The underside of a palm-sized quadcopter encloses its cell, steadies four motors and stands on the table. Heights are from the ground and plan positions from the craft's centre: a circuit board's underside lies at 12.7 mm, with an LED on it 3.85 mm outward of each motor's axis; a central 17.5 × 17.5 × 8 mm pouch cell has its top at 11.2, but at 8.0 over the last 2.6 mm of its right end; 6.0 mm motors at (±16, ±16) end at 7.0, each with two 0.4 mm leads rising to the board; a charge socket 4.25 mm wide hangs 3.3 mm below the board at the right side; and a 6 × 6 mm camera, its back 9.4 ahead of centre, looks forward at 13.1. The upper shell offers lugs reaching 5.0 mm from each motor axis, their tops at 14.2, and bosses for 1.2 × 6 mm screws 15.8 mm out on the diagonals. Each corner carries 7.5 N; 100,000 are needed yearly, from tools that open along one line.

One piece has to be box, motor steady, foot and latch, so I mould it in ABS with 1.0 mm main walls.

- **Belly:** the room is 18.2 mm square at its floor, 0.35 mm a side around the pouch. Its underside stays 2.2 mm off the ground.
- **Cups:** each narrows to 6.06 mm at the motor's foot. The floor is at 6.9 mm, which leaves 0.1 mm of end play. A channel below the motor leads the wires into a duct on the inner side.
- **Feet:** two prongs under each cup carry the 7.5 N.
- **Latches:** a loop outside each pod has its bar 4.7 mm from the motor axis, so it catches the lug by 0.3 mm. Pockets behind its legs let them spring. The window's edges lean 3°, so mould steel passes straight through and no slide is needed.
- **Screws:** the loops have 0.2 mm of play, so the screws do the clamping. Their heads seat at 10.9 mm in 2.6 mm counterbores.

The model, in build123d:

```python
"""Lower shell."""

import math
from functools import cache
from build123d import *

PITCH = 32                                  # between neighbouring motors
ARM = PITCH / math.sqrt(2)                  # centre to motor
BOARD_T = 0.8
SEAM = 13.1                                 # middle of the flight board, and the lens axis
LOWER_RIM = SEAM - BOARD_T / 2
UPPER_RIM = SEAM + BOARD_T / 2
WALL = 1.0                                  # of both shells
DRAFT = 1
FAR = 30                                    # length of a cut that runs out of the piece
WAIST = 10.9                                # centre to the nearest point of a side
WAIST_R = 14.5
WAIST_CENTRE = WAIST + WAIST_R
POD_R = 4.55
ARM_END = 21.5                              # the arms end inside the pods
TRAY_END = 18.9
EDGE_R = 0.2
LUG_Z = 14.2
HULL_Z, HULL_R, HULL_LEAN = 9.1, 1.8, 5
BELLY_W, BELLY_Z, BELLY_CORNER, BELLY_EDGE = 20.2, 2.2, 1.2, 0.7
BULB_Z, BULB_KNEE = 9.6, (4.35, 10.7)
CUP_Z, CUP_TOP_R, CUP_R, CUP_FLOOR, SOLE_R = 5.6, 3.9, 3.8, 0.9, 0.3
PRONG_W, PRONG_TIP_W, PRONG_GAP, PRONG_TIP_GAP, PRONG_TIP_R, PRONG_CORNER = 3.7, 3.1, 4.8, 5.1, 3.45, 0.6
DUCT_W, DUCT_REACH, DUCT_CORNER = 3.6, 4.7, 0.8
DUCT_WALL = 0.9
CLIP_Z, CLIP_IN, CLIP_OUT, CLIP_KNEE, CLIP_LEG = 15.6, 4.7, 5.65, 11.2, 0.85
CLIP_ANGLE, CLIP_WINDOW, CLIP_CORNER, CLIP_PLAY, CLIP_TAPER = 106, 78, 0.9, 0.2, 0.05
CLIP_ROOT, CLIP_CROTCH, CROTCH_R, KNEE_R = 9.2, 10.7, 0.25, 0.8
SHUT_OFF = 3                                # degrees off the pull where a mould's halves shut on each other; the edges of each clip's window lean so
RELIEF_R, RELIEF_Z, RELIEF_FROM, RELIEF_TO = 4.0, 10.5, 30, 68      # frees the legs of each clip
LED_WINDOW_W, LED_WINDOW_H = 3.2, 1.1
SOCKET_NOTCH_W, SOCKET_NOTCH_Z = 5, 9.2
PIP_D = 1.0
PIP_H = 0.2
NOSE_W = 9.8
PLINTH_W, PLINTH_FRONT, PLINTH_CORNER, PLINTH_EDGE = 7.8, 11.6, 0.5, 0.3
PLINTH_BACK = BELLY_W / 2                   # its underside runs into the belly's wall
BEZEL = [(3.7, 12.1), (3.45, 12.65), (2.9, 13.0), (2.9, 13.1)]      # radius, distance ahead of the centre
CAMERA_PLAY, CAMERA_CRUSH = 0.1, 0.05       # a side: the pocket is free, its ribs and flats are tight
SCREW_AT = 15.8
SCREW_SEAT = 10.9
COUNTERBORE_D = 2.6
CLEAR_D = 1.4
TRAY_BOSS_D = 3.3
SHELF_Z, SHELF_FROM = 11.7, 13.5
MOTOR_D = 6
MOTOR_Z = 7.0
MOTOR_PLAY = 0.1
BORE_D, BORE_END_D, LEAD_IN = 6.2, 6.06, 0.3                # at the board, and at the motor's foot
RIB_R = 0.5
CAP_STEP = 0.5
NOTCH_BACK = 9.0
CAMERA_W, CAMERA_BACK, CAMERA_T, HOLDER_D, HOLDER_FRONT = 6, 9.4, 1.2, 5.3, 12.1
BARREL_D = 4.2
BARREL_FRONT = 13.1
ROTORS = [("front right", 225, 1, -72), ("front left", 315, -1, -74), ("rear left", 45, 1, 0), ("rear right", 135, -1, -78)]
FOOT = (Align.CENTER, Align.CENTER, Align.MIN)
HEAD = (Align.CENTER, Align.CENTER, Align.MAX)


def slope(degrees):
    return math.tan(math.radians(degrees))


def corners(radius=ARM):
    """The four diagonals, with x pointing outward."""
    return PolarLocations(radius, 4, start_angle=45)


def on_arm(angle, outward=0, across=0, z=0):
    """A point beside the motor of the arm at that angle."""
    return tuple(Vector(ARM + outward, across, z).rotate(Axis.Z, angle))


def sector(profile, angle, middle=0):
    """A profile of (radius, height) turned through an angle about z."""
    with BuildPart() as ring:
        with BuildSketch(Plane.XZ.rotated((0, 0, middle - angle / 2))):
            Polygon(*profile, align=None)
        revolve(axis=Axis.Z, revolution_arc=angle)
    return ring.part


@cache
def hull(inset=0):
    """The X-shaped tray with rounded sides; with an inset, the room in it."""
    floor, top = HULL_Z + inset, SEAM + inset
    with BuildPart() as side:
        with BuildSketch(Plane.XZ) as section:
            knee = (WAIST_R + inset + (LOWER_RIM - floor) * slope(HULL_LEAN), floor)
            rim = (WAIST_R + inset + (LOWER_RIM - top) * slope(HULL_LEAN), top)
            out = WAIST_R + 2 * HULL_R
            Polygon((0, floor - 1), (out, floor - 1), (out, floor), knee, rim, (0, top), align=None)
            fillet(section.vertices().sort_by_distance(knee)[0], HULL_R - inset)
        revolve(axis=Axis.Z)
    with BuildPart() as tray:
        with Locations((0, 0, floor)):
            Cylinder(TRAY_END + WALL - inset if inset else ARM_END, top - floor, align=FOOT)
        with PolarLocations(WAIST_CENTRE, 4):
            add(side.part, mode=Mode.SUBTRACT)
    return tray.part


@cache
def belly(inset=0):
    """The cell's box; with an inset, the room in it."""
    with BuildPart() as box:
        with BuildSketch(Plane.XY.offset(BELLY_Z + inset)):
            RectangleRounded(BELLY_W - 2 * inset, BELLY_W - 2 * inset, BELLY_CORNER - inset * 0.6)
        extrude(amount=(UPPER_RIM if inset else HULL_Z + HULL_R) - BELLY_Z - inset, taper=-DRAFT)
        fillet(box.edges().group_by(Axis.Z)[0], BELLY_EDGE - inset * 0.4)
    return box.part


@cache
def clip_window():
    """The opening between a clip's legs, narrowing from their knees up to its bar."""
    apex = (HULL_Z - CLIP_KNEE) * slope(SHUT_OFF) / math.sin(math.radians(CLIP_WINDOW / 2))
    with BuildPart() as window:
        with BuildSketch(Plane.XY.offset(HULL_Z)):
            Polygon((apex, 0), *[(apex + FAR, way * FAR * slope(CLIP_WINDOW / 2)) for way in (-1, 1)], align=None)
        extrude(amount=LUG_Z + CLIP_PLAY - HULL_Z, taper=SHUT_OFF)
    return window.part


@cache
def clip():
    """The loop that bridges the seam outside a pod."""
    knee, inner_knee, crotch, buried = (CLIP_IN + CLIP_LEG, CLIP_KNEE), (CLIP_IN - CLIP_TAPER, CLIP_KNEE + 0.2), (RELIEF_R + CLIP_TAPER, CLIP_CROTCH), RELIEF_R - 0.4
    with BuildPart() as loop:
        with BuildSketch(Plane.XZ.rotated((0, 0, -CLIP_ANGLE / 2))) as section:
            Polygon((CUP_TOP_R - CLIP_TAPER, CLIP_ROOT), knee, (CLIP_OUT + CLIP_TAPER, LOWER_RIM), (CLIP_OUT, CLIP_Z), (CLIP_IN, CLIP_Z), inner_knee, crotch,
                    (RELIEF_R - 2 * CLIP_TAPER, CLIP_KNEE), (buried, CLIP_KNEE), (buried, CLIP_ROOT), align=None)
            for corner, radius in ((knee, KNEE_R), (inner_knee, KNEE_R), (crotch, CROTCH_R)):
                fillet(section.vertices().sort_by_distance(corner)[0], radius)
        revolve(axis=Axis.Z, revolution_arc=CLIP_ANGLE)
        fillet(loop.edges().group_by(Axis.Z)[-1].filter_by(GeomType.LINE), CLIP_CORNER)
        add(clip_window(), mode=Mode.SUBTRACT)
    return loop.part


def clip_reliefs():
    """A pocket in the bulb behind each leg of a clip, so that the leg can spring."""
    profile = [(RELIEF_R, RELIEF_Z), (POD_R, RELIEF_Z), (POD_R + 0.1, SEAM), (RELIEF_R - (SEAM - RELIEF_Z) * slope(DRAFT), SEAM)]
    return [sector(profile, RELIEF_TO - RELIEF_FROM, way * (RELIEF_FROM + RELIEF_TO) / 2) for way in (1, -1)]


@cache
def lower_pod():
    """Bulb, motor cup, lead duct, two foot prongs and the clip."""
    root = CUP_Z + SOLE_R
    with BuildPart() as prongs:
        with BuildSketch(Plane.XZ) as round_side:
            Polygon((0, 0), (PRONG_TIP_R, 0), (CUP_R, root), (0, root), align=None)
            fillet(round_side.vertices().sort_by_distance((PRONG_TIP_R, 0))[0], SOLE_R)
        revolve(axis=Axis.Z)
        with BuildSketch(Plane.XZ) as side:
            Polygon((-PRONG_TIP_W / 2, 0), (PRONG_TIP_W / 2, 0), (PRONG_W / 2, root), (-PRONG_W / 2, root), align=None)
            fillet(side.vertices().group_by(Axis.Y)[0], PRONG_CORNER)
        extrude(amount=POD_R, both=True, mode=Mode.INTERSECT)
        with BuildSketch(Plane.YZ) as flat_side:
            Polygon((PRONG_TIP_GAP / 2, 0), (POD_R, 0), (POD_R, root), (PRONG_GAP / 2, root), align=None)
            fillet(flat_side.vertices().sort_by_distance((0, 0))[0], SOLE_R)
            mirror(about=Plane.YZ)
        extrude(amount=POD_R, both=True, mode=Mode.INTERSECT)
    with BuildPart() as pod:
        with BuildSketch(Plane.XZ):
            with BuildLine():
                Spline((POD_R, LOWER_RIM), BULB_KNEE, (CUP_TOP_R, BULB_Z), tangents=[(-slope(DRAFT), -1), (-1, -1)])
                Line((CUP_TOP_R, BULB_Z), (CUP_R, root))
                RadiusArc((CUP_R, root), (CUP_R - SOLE_R, CUP_Z), SOLE_R)
                Polyline((CUP_R - SOLE_R, CUP_Z), (0, CUP_Z), (0, LOWER_RIM), (POD_R, LOWER_RIM))
            make_face()
        revolve(axis=Axis.Z)
        add(prongs.part)
        with BuildSketch(Plane.XY.offset(CUP_Z)):
            with Locations((-DUCT_REACH / 2, 0)):
                RectangleRounded(DUCT_REACH, DUCT_W, DUCT_CORNER)
        duct = extrude(amount=SHELF_Z - CUP_Z - 1, taper=-DRAFT, mode=Mode.PRIVATE)
        add(duct.fillet(SOLE_R, duct.edges().group_by(Axis.Z)[0]))
        add(clip_reliefs(), mode=Mode.SUBTRACT)
        add(clip())
    return pod.part


@cache
def camera_surround():
    """Square plinth and round bezel, whole; each shell takes its half."""
    (outer, shoulder), knee, (inner, step), (_, front) = BEZEL
    with BuildPart() as nose:
        with BuildSketch(Plane.XZ.offset(PLINTH_BACK)):
            with Locations((0, SEAM)):
                RectangleRounded(PLINTH_W, PLINTH_W, PLINTH_CORNER)
        extrude(amount=PLINTH_FRONT - PLINTH_BACK)
        fillet(nose.edges().group_by(Axis.Y)[0], PLINTH_EDGE)
        with BuildSketch(Plane.XY.offset(SEAM)):
            with BuildLine():
                ThreePointArc((outer, -shoulder), (knee[0], -knee[1]), (inner, -step))
                Polyline((inner, -step), (inner, -front), (0, -front), (0, -WAIST), (outer, -WAIST), (outer, -shoulder))
            make_face()
        revolve(axis=Axis((0, 0, SEAM), (0, 1, 0)))
    return nose.part


@cache
def camera_pocket():
    """The room for the camera. In each shell two ribs crush on its base and two flats on its holder; the mouth at the seam flares."""
    half, front = CAMERA_W / 2 + CAMERA_PLAY, CAMERA_BACK + CAMERA_T
    with BuildPart() as pocket:
        with Locations((0, -(NOTCH_BACK + front) / 2, SEAM)):
            Box(2 * half, front - NOTCH_BACK, 2 * half)
        with Locations((0, CAMERA_T / 2 - front, SEAM)), GridLocations(CAMERA_W + 2 * (RIB_R - CAMERA_CRUSH), 0, 2, 1):
            Cylinder(RIB_R, 2 * half, mode=Mode.SUBTRACT)
        with BuildSketch(Plane.XY.offset(SEAM)):
            with Locations((0, -(NOTCH_BACK + front) / 2)):
                Rectangle(2 * (half + LEAD_IN), front - NOTCH_BACK + 2 * LEAD_IN)
        extrude(amount=3 * LEAD_IN, both=True, taper=30)
        with BuildSketch(Plane.XZ.offset(CAMERA_BACK)):
            with Locations((0, SEAM)):
                Circle(HOLDER_D / 2 + CAMERA_PLAY)
                Rectangle(HOLDER_D - 2 * CAMERA_CRUSH, HOLDER_D - 2 * CAMERA_CRUSH, rotation=45, mode=Mode.INTERSECT)
        extrude(amount=HOLDER_FRONT + CAMERA_PLAY - CAMERA_BACK)
        with Locations(Plane.XZ.offset(CAMERA_BACK)), Locations((0, SEAM)):
            Cylinder(BARREL_D / 2 + CAMERA_PLAY, BARREL_FRONT + 1 - CAMERA_BACK, align=FOOT)
    return pocket.part


def side_notch(width, root, end, angle):
    """A notch from the level root to the level end through the side that faces angle, narrowing for draft."""
    narrow = width / 2 - abs(end - root) * slope(3)
    with BuildPart() as notch:
        with BuildSketch(Plane.YZ.rotated((0, 0, angle)).offset(WAIST - 2 * WALL)) as section:
            Polygon((-width / 2, root), (width / 2, root), (narrow, end), (-narrow, end), align=None)
            fillet(section.vertices().filter_by_position(Axis.Y, end - 0.1, end + 0.1), EDGE_R)
        extrude(amount=4 * WALL)
    return notch.part


def socket_notch():
    return side_notch(SOCKET_NOTCH_W, SEAM, SOCKET_NOTCH_Z, 180)


@cache
def cup_bore():
    """The room for a motor's foot, the way of its leads under it and up the duct, and the window of its LED."""
    floor = MOTOR_Z - MOTOR_PLAY
    with BuildPart() as bore:
        with BuildSketch(Plane.XZ):
            Polygon((0, floor), (MOTOR_D / 2 - LEAD_IN / 2, floor), (BORE_END_D / 2, floor + CAP_STEP), (BORE_D / 2, LOWER_RIM - 2 * LEAD_IN),
                    (BORE_D / 2 + LEAD_IN / 2, LOWER_RIM), (0, LOWER_RIM), align=None)
        revolve(axis=Axis.Z)
        with BuildSketch(Plane.XY.offset(CUP_Z + CUP_FLOOR)):
            with Locations((-(DUCT_REACH - DUCT_WALL) / 2, 0)):
                RectangleRounded(DUCT_REACH - DUCT_WALL, DUCT_W - 2 * DUCT_WALL, EDGE_R)
        extrude(amount=LOWER_RIM - CUP_Z - CUP_FLOOR, taper=-DRAFT)
        with BuildSketch(Plane.XY.offset(LOWER_RIM - LED_WINDOW_H)):
            Rectangle(CLIP_IN, LED_WINDOW_W, align=(Align.MIN, Align.CENTER))
        extrude(amount=LED_WINDOW_H, taper=-DRAFT)
    return bore.part


@cache
def make_lower_shell():
    with BuildPart() as room:
        add(hull(WALL))
        with BuildSketch(Plane.XY.offset(SHELF_Z)):           # a shelf over each screw head
            Circle(FAR)
            Circle(SHELF_FROM, mode=Mode.SUBTRACT)
        extrude(amount=-SHELF_Z, mode=Mode.SUBTRACT)
        with Locations((0, 0, SHELF_Z)), corners(SCREW_AT):   # screw bosses
            Cylinder(TRAY_BOSS_D / 2, FAR, align=FOOT, mode=Mode.SUBTRACT)
        with Locations((0, -WAIST, HULL_Z)):                  # cheeks beside the camera
            Box(NOSE_W, 2 * (WAIST - NOTCH_BACK), FAR, align=FOOT, mode=Mode.SUBTRACT)
        add(belly(WALL))
    with BuildPart() as shell:
        add(hull())
        with BuildSketch(Plane.XY.offset(LOWER_RIM)):         # the board's place; only the nose reaches the seam
            Circle(FAR)
            with Locations((0, -NOTCH_BACK)):
                Rectangle(NOSE_W, WAIST, align=(Align.CENTER, Align.MAX), mode=Mode.SUBTRACT)
        extrude(amount=BOARD_T, mode=Mode.SUBTRACT)
        add(belly())
        add(split(camera_surround(), Plane.XY.offset(SEAM), Keep.BOTTOM, mode=Mode.PRIVATE))
        with corners():
            add(lower_pod())
        with Locations([on_arm(angle, z=CUP_Z) for _, angle, sense, _ in ROTORS if sense < 0]):
            Cylinder(PIP_D / 2, PIP_H, align=HEAD)
        add(room.part, mode=Mode.SUBTRACT)
        with corners():
            add(cup_bore(), mode=Mode.SUBTRACT)
        add(camera_pocket(), mode=Mode.SUBTRACT)
        add(socket_notch(), mode=Mode.SUBTRACT)
        with Locations((0, 0, SCREW_SEAT)), corners(SCREW_AT):
            Cylinder(COUNTERBORE_D / 2, SCREW_SEAT - HULL_Z, align=HEAD, mode=Mode.SUBTRACT)
            Cylinder(CLEAR_D / 2, SEAM - SCREW_SEAT, align=FOOT, mode=Mode.SUBTRACT)
    return shell.part


result = make_lower_shell()
```
